Design the block that carries one finger of a parallel gripper. Two pairs of links swing it; they pivot on sleeves of Ø4.96, 12.4 mm long, and lie above and below the block. The inner pivot is the datum and the outer one is 16 mm outward of it.

The finger has a foot 3 mm thick that sits square to the forward direction, 14 mm ahead of the datum. Its two M3 screws are 11.5 and 19 mm inward of the datum. The object is gripped 46 mm ahead of the datum, with up to 37 N.

When the gripper is shut, the palm's nose lies in the same plane, on the inward side. It comes to 5 mm ahead of the datum there, from 12 mm inward on. The opposite jaw's half begins 28.5 mm inward. One design should serve both hands; 20 a year.

The finger's pull tries to turn the block: 37 N x 46 mm = 1.7 N m, which the pivots take as a pair of about 106 N, 16 mm apart. That is light work for 6061 aluminium, so the neighbours decide the shape.

It is 12 mm thick, 0.4 less than the sleeves, so the links clamp on the sleeves and the block turns freely. Both pivot bores are reamed to Ø5 through the full thickness.

Behind the finger's foot, the block narrows to a toe 8 mm deep, from 6 to 14 mm ahead of the datum. That lets the palm's nose in with 1 mm to spare. The toe ends 26.5 mm inward, so the two jaws don't meet before the fingers do. The M3 threads run right through its 8 mm.

The outline is milled on a carrier and has no top or bottom, so a jaw turned over serves the other side.

The model, in OpenSCAD:

```openscad
// Jaw. Its origin is the inner pivot.

$fn = 96;

LEAD_IN = 0.3;
PALM_T = 12;
PIVOT_SPACING = 16;
SLEEVE_D = 5;
JAW_SOLE = 14;
JAW_TOE = -26.5;
FINGER_SCREWS = [-19, -11.5];
eps = 0.01;

// A reamed through hole, down from the origin, with a 90 degree countersink at its mouth.
module reamed(d, depth) {
    r = d / 2;
    rotate_extrude()
        polygon([
            [0, -depth - eps],
            [r, -depth - eps],
            [r, -LEAD_IN],
            [r + LEAD_IN + eps, eps],
            [0, eps]
        ]);
}

// A tapped through hole, up from the origin.
module tapped(m, depth) {
    translate([0, 0, -eps])
        cylinder(d = m, h = depth + 2 * eps);
}

module profile() {
    inner_r = 2.1;
    offset(r = -inner_r) offset(delta = inner_r)
        polygon([
            [-5, -5.5],
            [6, -5.5],
            [6, JAW_TOE],
            [JAW_SOLE, JAW_TOE],
            [JAW_SOLE, out],
            [-5, out]
        ]);
}

t = PALM_T / 2;
out = PIVOT_SPACING + 6;

difference() {
    translate([0, 0, -t])
        linear_extrude(height = PALM_T)
            profile();

    for (y = [0, PIVOT_SPACING])
        translate([0, y, t])
            reamed(SLEEVE_D, PALM_T);

    for (y = FINGER_SCREWS)
        translate([JAW_SOLE, y, 0])
            rotate([0, -90, 0])
                tapped(3, JAW_SOLE - 6);
}
```
